Four pivots on a robot's levelling rods need the same pin, 160 a year, to join a link to an eye that swings on it under up to about 6 kN in an emergency stop. From the link's face toward the eye, the link is 17 or 22 mm thick behind, may be bored and counterbored, and passes so close to other parts that nothing may stand out of its back; in front come a 3 mm washer, two sealed ball bearings of 25 mm bore and 12 mm width each, and a slotted M25 × 1.5 lock nut 9 mm high. A cap later closes the eye over the nut, and the link's back stays open to a tool while the nut is tightened.

The bearings fix the diameter at 25 mm. The load acts at the middle of the pair, 3 + 12 = 15 mm in front of the link: 6,000 × 15 / 1,530 mm³ = 59 MPa, so the pin is strong enough. I turn it from 42CrMo4 bar, with body and thread in one chucking.

The thinner link decides the head. With 12 mm of the pin gripped in the link, 5 mm remain behind, so a 4 mm head, 40 mm across, lies below the surface. The nut then clamps link, washer and inner rings against that head.

The body is 50 mm long: 12 + 3 + 24 + 9 = 48 mm, and 2 mm beyond the nut. The last 13 mm are threaded, so the thread starts 2 mm under the second bearing and the nut can always close up. Two 4 mm holes in the head take a pin spanner.

The part in CadQuery (millimetres):

```python
"""Rod pin. z = 0 is the head's inner face, 12 mm behind the link's face; Z points toward the eye."""

import cadquery as cq

SLIP = 0.02  # g6 shafts under H7 holes
LEAD = 0.5  # lead-in chamfer
PIN_D = 25
PIN_HEAD_D = 40
PIN_HEAD_T = 4
PIN_L = 50
SPANNER_HOLE = 4
SPANNER_PCD = 32

r = (PIN_D - SLIP) / 2
head = (
    cq.Workplane("XY")
    .circle(PIN_HEAD_D / 2)
    .extrude(-PIN_HEAD_T)
    .faces("<Z").edges().chamfer(LEAD)
    .faces(">Z").edges().chamfer(0.3)
)
shank = cq.Workplane("XY").circle(r).extrude(PIN_L).faces(">Z").edges().chamfer(1)
pin = (
    head.union(shank)
    .faces("<Z").workplane(origin=(0, 0, 0))
    .polarArray(SPANNER_PCD / 2, 0, 360, 2)
    .hole(SPANNER_HOLE, PIN_HEAD_T)
)

result = pin
```
